Design the cover that closes a mini servo's gear chamber and hangs the servo on its frame; 50,000 a year. The datum is the output axis at the seam, x away from the cable, z up, in mm. The 35 × 15 case spans x −12.2 to 22.8. The deck below enters the cover with a lip 33 × 13 outside and 0.7 high, left out at the screw bosses. Screws of 1.6 reach z 4.55 at x −10.35 and 20.95, y ±5.65. The frame's face is at z 3.1; the cover needs four 4.1 holes for slide-in rubber grommets, 41.4 × 7.4 apart, centred on x 5.3. A 10 × 2.5 bearing starts at z 9 and carries 189 N. Bushes 3.02 and 2.02 across, 1.6 long, start at z 8.8, x 8.4 and 14.55. Gears below are 12.7 across to z 6.4 at x 0, and 10.2 across to z 8.7 at x 8.4; the one at x 14.55 is 9.9 across to z 2.65, 6.3 to z 6.4 and 3.2 to z 8.7. A 2 mm pin on the shaft, at z 7.55, reaching radius 6.35, must stop at ±95° from the cable end against 0.88 N m. The shaft leaves at 5.9 diameter. A label, 9.2 × 8.2 and 0.2 thick, is glued into the top at x 11.3.

Ears, bearing seat, bush seats and stops all belong in one piece, which points to moulding; glass-filled PA6-GF30 gives thin walls the stiffness for the bearing load. The mould parts level with the top of the ears, so the skirt tapers down from there and the shoulder tapers up.

The bearing seat is 9.98 mm, with six small ribs reaching in to 9.91, which still grip if the bore comes out loose. A relief above it keeps the turning inner ring free. The bush holes are 1.4 mm deep, so each bush stands 0.2 mm proud and the gears run against metal.

Two lugs, 2.2 mm wide, end the pin's track. At a mean radius of about 5.7 mm they take 0.88 / 0.0057 = 154 N, which needs testing.

Screw pilots are 1.35 mm wide and 5.1 deep, beyond the screw tips. Each ear hole opens through a 2.3 mm slot, so its grommet slides in from the end.

The part in build123d (millimetres):

```python
"""Top cover. X runs from the cable end of the case and Z from the servo's base, so the brief's datum lies at X 12.2, Z 16.7."""

from math import cos, radians, sin, tan
from typing import NamedTuple
from build123d import *

LENGTH, WIDTH, CORNER_R = 35, 15, 0.8
Z_DECK = 14.6
Z_COVER = 16.7
HEIGHT = 29.2
WALL, SHOULDER_T, DRAFT = 1.0, 1.1, 0.5
PLAY, END_PLAY = 0.05, 0.2  # small steps in height in the gear train, and play along each shaft
LEAD_IN, COVE_R = 0.2, 0.3  # chamfer of seats, and radius of the mouldings' inside corners
SCREW_INSET = 1.85
PILOT_D = 1.35
PILOT_DEPTH = 5.1
CORNER_BOSS = 3.5  # side of the screw bosses, from the outside of the case
PROFILE_R = 0.3
Z_EAR, Z_PARTING = 19.8, 21.8  # underside and top of the ears
EAR_SPAN, EAR_R, EAR_EDGE_R = 47, 1.0, 0.4
EAR_HOLE_D, EAR_PITCH_X, EAR_PITCH_Y, EAR_SLOT = 4.1, 41.4, 7.4, 2.3  # mini servo pattern, for rubber grommets
COVER_DRAFT, PARTING_STEP = 1, 0.08  # the shoulder stands in from the skirt at the parting line
Z_SHOULDER, SLOPE = 28, 8.7  # height at the cable end, and fall toward the far end
SHOULDER_NEAR_R, SHOULDER_FAR_R, SHOULDER_SIDE_R = 1.4, 0.6, 0.4
Z_HUMP, HUMP_HALF, HUMP_END, HUMP_CORNER_R, HUMP_EDGE_R, HUMP_COVE_R = 28.8, 7.1, 33.1, 4.8, 0.5, 0.3
DISC_D, DISC_EDGE_R, DISC_COVE_R, SHAFT_HOLE_D = 11.6, 0.2, 0.15, 6.2
X_LABEL, RECESS_L, RECESS_W, RECESS_DEPTH, RECESS_R = 23.5, 9.8, 8.8, 0.4, 0.4
COVER_INSET = 0.95  # inside of the wall at the seam, from the outside of the case
BOSS_WALL, BRIDGE_W, RIB_W, SEAT_BLOCK = 0.9, 2.4, 0.6, 7.8
TRACK_D, STOP_LUG_W = 13.3, 2.2  # the stop pin's track, and the lugs that end it


class Teeth(NamedTuple):
    """Involute spur teeth. tip_d is the turned blank; thinning comes off each tooth, for backlash."""
    module: float
    count: int
    shift: float
    tip_d: float
    thinning: float
    pressure_angle: float = 20

    @property
    def pitch_d(self):
        return self.module * self.count

    @property
    def root_d(self):
        return self.module * (self.count - 2.5 + 2 * self.shift)


MOTOR_PINION, FIRST_WHEEL = Teeth(0.3, 7, 0.6, 2.95, 0.015), Teeth(0.3, 34, -0.6, 10.44, 0.015)
THIRD_PINION, OUTPUT_WHEEL = Teeth(0.4, 11, 0.6, 5.55, 0.01), Teeth(0.4, 31, -0.6, 12.7, 0.01)
FIRST_FACE, SECOND_FACE, THIRD_FACE, OUTPUT_FACE = 1.0, 1.2, 2.0, 3.4
PRESS, BREAK = 0.02, 0.1  # interference, and chamfer of the small turned pieces
BUSH_D, ARBOR_BUSH_D, BUSH_L, BUSH_PROUD = 3.0, 2.0, 1.6, 0.2
X_OUTPUT = 12.2
X_CENTRE = X_OUTPUT + (THIRD_PINION.pitch_d + OUTPUT_WHEEL.pitch_d) / 2
X_MOTOR = X_CENTRE + (MOTOR_PINION.pitch_d + FIRST_WHEEL.pitch_d) / 2
GEAR_GAP = 0.3
Z_LOWER_BUSH = Z_DECK + 0.6
Z_FIRST = Z_LOWER_BUSH + BUSH_L + PLAY
Z_SECOND = Z_FIRST + FIRST_FACE + GEAR_GAP
Z_THIRD = Z_SECOND + SECOND_FACE + GEAR_GAP
Z_OUTPUT_WHEEL = Z_THIRD + PLAY
Z_THIRD_WHEEL = Z_OUTPUT_WHEEL + OUTPUT_FACE + GEAR_GAP
Z_GEARS_TOP = Z_THIRD_WHEEL + THIRD_FACE
Z_UPPER_BUSH = Z_GEARS_TOP + END_PLAY / 2
Z_BOSSES = Z_UPPER_BUSH + BUSH_PROUD
UPPER_OD = 10
UPPER_W = 2.5
CRUSH, CRUSH_R, CRUSH_RIBS = 0.045, 0.4, 6  # ribs that still grip where a moulded bearing seat comes out loose
RING_T = 0.4
STOP_PIN_D = 2
TRAVEL = 95
Z_UPPER_BEARING = HEIGHT - WALL - UPPER_W
SCREWS = [(x, side * (WIDTH / 2 - SCREW_INSET)) for x in (SCREW_INSET, LENGTH - SCREW_INSET) for side in (-1, 1)]
ON_BASE = (Align.CENTER, Align.CENTER, Align.MIN)


def level(z):
    return Plane.XY.offset(z)


def drafted(sketch, height, angle=DRAFT):
    """A level sketch extruded up or down, narrowing as it goes."""
    pull = Vector(0, 0, height).normalized()
    with BuildPart() as prism:
        extrude(sketch, abs(height), dir=pull)
        draft(prism.faces().filter_by(Plane.XY, reverse=True), Plane(sketch.center(), z_dir=pull), angle)
    return prism.part


def case_outline(z, inset=0, radius=CORNER_R):
    with BuildSketch(level(z)) as outline:
        with Locations((LENGTH / 2, 0)):
            RectangleRounded(LENGTH - 2 * inset, WIDTH - 2 * inset, radius)
    return outline.sketch


def corners(side, radius):
    """A square that reaches in from each corner of the case, with its inner corner rounded."""
    with BuildSketch() as squares:
        with Locations((LENGTH / 2, 0)):
            with GridLocations(LENGTH, WIDTH, 2, 2):
                RectangleRounded(2 * side, 2 * side, radius)
    return squares.sketch


def sharp_corners(sketch):
    """The vertices at which an outline has a kink."""
    def kinked(vertex):
        here = Vector(vertex)
        a, b = [e % (0 if (e @ 0 - here).length < 1e-5 else 1) for e in sketch.edges() if min((e @ 0 - here).length, (e @ 1 - here).length) < 1e-5]
        return abs(a.dot(b)) < 0.999
    return sketch.vertices().filter_by(kinked)


def room_outline(z, inset, boss, boss_r):
    """The inside of a case piece, between its four corner bosses."""
    with BuildSketch(level(z)) as room:
        add(case_outline(0, inset))
        add(corners(boss, boss_r), mode=Mode.SUBTRACT)
        fillet(sharp_corners(room.sketch_local), 1.5 * COVE_R)
    return room.sketch


def crush_ribs(circle_r, z, length):
    """Upright ribs on a circle about the output shaft."""
    with BuildPart() as ribs:
        with Locations((X_OUTPUT, 0, z)):
            with PolarLocations(circle_r, CRUSH_RIBS, 90):
                Cylinder(CRUSH_R, length, align=ON_BASE)
    return ribs.part


def hump_outline(z, inset=0):
    with BuildSketch(level(z)) as hump:
        with Locations((X_OUTPUT, 0)):
            Circle(HUMP_HALF - inset)
            Rectangle(HUMP_END - inset - X_OUTPUT, 2 * (HUMP_HALF - inset), align=(Align.MIN, Align.CENTER))
        fillet(hump.vertices().group_by(Axis.X)[-1], HUMP_CORNER_R - inset)
    return hump.sketch


def shoulder_plane(below=0):
    return Plane((0, 0, Z_SHOULDER), z_dir=(sin(radians(SLOPE)), 0, cos(radians(SLOPE)))).offset(-below)


def revolved(points, x=0):
    """A round body about an upright axis at x, from the (diameter, z) pairs of its section."""
    with BuildPart() as body:
        with BuildSketch(Plane.XZ):
            with BuildLine():
                Polyline([(x + d / 2, z) for d, z in points], close=True)
            make_face()
        revolve(axis=Axis((x, 0, 0), (0, 0, 1)))
    return body.part


z_label, z_bearing_top = Z_HUMP - RECESS_DEPTH, Z_UPPER_BEARING + UPPER_W
z_lug = Z_OUTPUT_WHEEL + OUTPUT_FACE + GEAR_GAP
bushes = ((X_CENTRE, BUSH_D), (X_MOTOR, ARBOR_BUSH_D))
with BuildPart() as cover:
    # Sloping shoulder
    with BuildSketch(level(Z_PARTING)):
        Rectangle(LENGTH, WIDTH - 2 * PARTING_STEP, align=(Align.MIN, Align.CENTER))
    extrude(amount=HEIGHT - Z_PARTING, taper=COVER_DRAFT)
    split(bisect_by=shoulder_plane(), keep=Keep.BOTTOM)
    fillet(cover.edges().filter_by(Axis.Y).sort_by(Axis.Z)[-1], SHOULDER_NEAR_R)
    fillet(cover.edges().filter_by(Axis.Y).filter_by(lambda e: e.center().X > X_MOTOR).sort_by(Axis.Z)[-1], SHOULDER_FAR_R)
    fillet(cover.edges().filter_by(lambda e: abs(e.center().Y) > WIDTH / 4 and e.center().Z > Z_PARTING + 0.01), SHOULDER_SIDE_R)

    # Hump, with the disc round the shaft and the label's recess
    add(drafted(hump_outline(Z_PARTING), Z_HUMP - Z_PARTING, COVER_DRAFT))
    fillet(cover.edges(Select.NEW).filter_by(lambda e: e.center().Z > Z_PARTING + 0.1), HUMP_COVE_R)
    fillet(cover.faces().sort_by(Axis.Z)[-1].edges(), HUMP_EDGE_R)
    with Locations((X_OUTPUT, 0, Z_HUMP)):
        Cylinder(DISC_D / 2, HEIGHT - Z_HUMP, align=ON_BASE)
    fillet(cover.faces().filter_by(Plane.XY).sort_by(Axis.Z)[-2].inner_wires()[0].edges(), DISC_COVE_R)
    fillet(cover.faces().sort_by(Axis.Z)[-1].edges(), DISC_EDGE_R)
    with BuildSketch(level(z_label)):
        with Locations((X_LABEL, 0)):
            RectangleRounded(RECESS_L, RECESS_W, RECESS_R)
    extrude(amount=RECESS_DEPTH, mode=Mode.SUBTRACT)

    # Skirt and ears, which taper down from the parting line
    with BuildSketch(level(Z_PARTING), mode=Mode.PRIVATE) as ears:
        with Locations((LENGTH / 2, 0)):
            RectangleRounded(EAR_SPAN, WIDTH, EAR_R)
            with GridLocations(EAR_PITCH_X, EAR_PITCH_Y, 2, 2):
                Circle(EAR_HOLE_D / 2, mode=Mode.SUBTRACT)
            with GridLocations(EAR_SPAN, EAR_PITCH_Y, 2, 2):
                Rectangle(EAR_SPAN - EAR_PITCH_X, EAR_SLOT, mode=Mode.SUBTRACT)
        fillet(sharp_corners(ears.sketch_local), EAR_EDGE_R)
    add(drafted(ears.sketch, Z_EAR - Z_PARTING))
    add(drafted(case_outline(Z_PARTING), Z_COVER - Z_PARTING))

    # Gear chamber
    with BuildPart(mode=Mode.SUBTRACT) as chamber:
        add(drafted(room_outline(Z_COVER, COVER_INSET, CORNER_BOSS, 1.6), Z_HUMP - Z_COVER))
        split(bisect_by=shoulder_plane(SHOULDER_T), keep=Keep.BOTTOM)
        fillet(chamber.faces().filter_by(shoulder_plane())[0].edges(), COVE_R)
        add(drafted(hump_outline(Z_EAR, WALL), Z_BOSSES - Z_EAR, COVER_DRAFT))
        with BuildSketch(level(Z_BOSSES), mode=Mode.PRIVATE) as pockets:  # what is left stands as bosses for the bearing and the bushes
            add(hump_outline(0, WALL + 0.2))
            with Locations((X_OUTPUT, 0)):
                Circle(UPPER_OD / 2 + WALL, mode=Mode.SUBTRACT)
                Rectangle(SEAT_BLOCK, WIDTH, mode=Mode.SUBTRACT)
                Rectangle(X_CENTRE - X_OUTPUT, BRIDGE_W, align=(Align.MIN, Align.CENTER), mode=Mode.SUBTRACT)
                Rectangle(X_MOTOR - X_OUTPUT, RIB_W, align=(Align.MIN, Align.CENTER), mode=Mode.SUBTRACT)
                Rectangle(WIDTH, WIDTH, align=(Align.MAX, Align.CENTER), mode=Mode.SUBTRACT)
            for x, d in bushes:
                with Locations((x, 0)):
                    Circle(d / 2 + BOSS_WALL, mode=Mode.SUBTRACT)
            fillet(sharp_corners(pockets.sketch_local), PROFILE_R)
        add(drafted(pockets.sketch, z_label - WALL - Z_BOSSES))

    # Two lugs end the stop pin's track.
    with Locations((X_OUTPUT, 0, Z_COVER)):
        Cone(TRACK_D / 2, TRACK_D / 2 - (Z_BOSSES - Z_COVER) * tan(radians(DRAFT)), Z_BOSSES - Z_COVER, align=ON_BASE, mode=Mode.SUBTRACT)
    for side in (-1, 1):
        with BuildSketch(level(z_lug)):
            with Locations(Location((X_OUTPUT, 0), side * (180 - TRAVEL))):
                with Locations((UPPER_OD / 2 - WALL, -side * (STOP_PIN_D + STOP_LUG_W) / 2)):
                    Rectangle(3 * WALL, STOP_LUG_W, align=(Align.MIN, Align.CENTER))
            add(case_outline(0, WALL / 2), mode=Mode.INTERSECT)
        extrude(amount=Z_BOSSES - z_lug)

    # Seats for the bearing, the bushes and the screws
    entry_d, seat_d, relief_d = UPPER_OD + LEAD_IN, UPPER_OD - PRESS, UPPER_OD - 3 * RING_T
    seat = revolved([(0, z_lug), (entry_d, z_lug), (entry_d, Z_BOSSES), (seat_d, Z_BOSSES + LEAD_IN), (seat_d, z_bearing_top),
                     (relief_d, z_bearing_top), (relief_d, z_bearing_top + 0.15), (SHAFT_HOLE_D, z_bearing_top + 0.15),
                     (SHAFT_HOLE_D, HEIGHT), (0, HEIGHT)], X_OUTPUT)
    add(seat, mode=Mode.SUBTRACT)
    add(crush_ribs(UPPER_OD / 2 - CRUSH + CRUSH_R, Z_UPPER_BEARING + 2 * LEAD_IN, z_bearing_top - Z_UPPER_BEARING - 2 * LEAD_IN))
    for x, d in bushes:
        with Locations((x, 0, Z_BOSSES)):
            Cylinder(d / 2, BUSH_L - BUSH_PROUD, align=ON_BASE, mode=Mode.SUBTRACT)
            Cone(d / 2 + BREAK, d / 2, BREAK, align=ON_BASE, mode=Mode.SUBTRACT)
    with Locations([(x, y, Z_COVER) for x, y in SCREWS]):
        Cylinder(PILOT_D / 2, PILOT_DEPTH, align=ON_BASE, mode=Mode.SUBTRACT)
        Cone(PILOT_D / 2 + LEAD_IN, PILOT_D / 2, LEAD_IN, align=ON_BASE, mode=Mode.SUBTRACT)
    with Locations([(x, y, Z_COVER + PILOT_DEPTH) for x, y in SCREWS if x < X_OUTPUT]):  # the two tall bosses are cored further
        Cone(PILOT_D / 2, PILOT_D / 2 - BREAK, Z_SHOULDER - 1.5 * SHOULDER_T - Z_COVER - PILOT_DEPTH, align=ON_BASE, mode=Mode.SUBTRACT)

result = cover.part
```
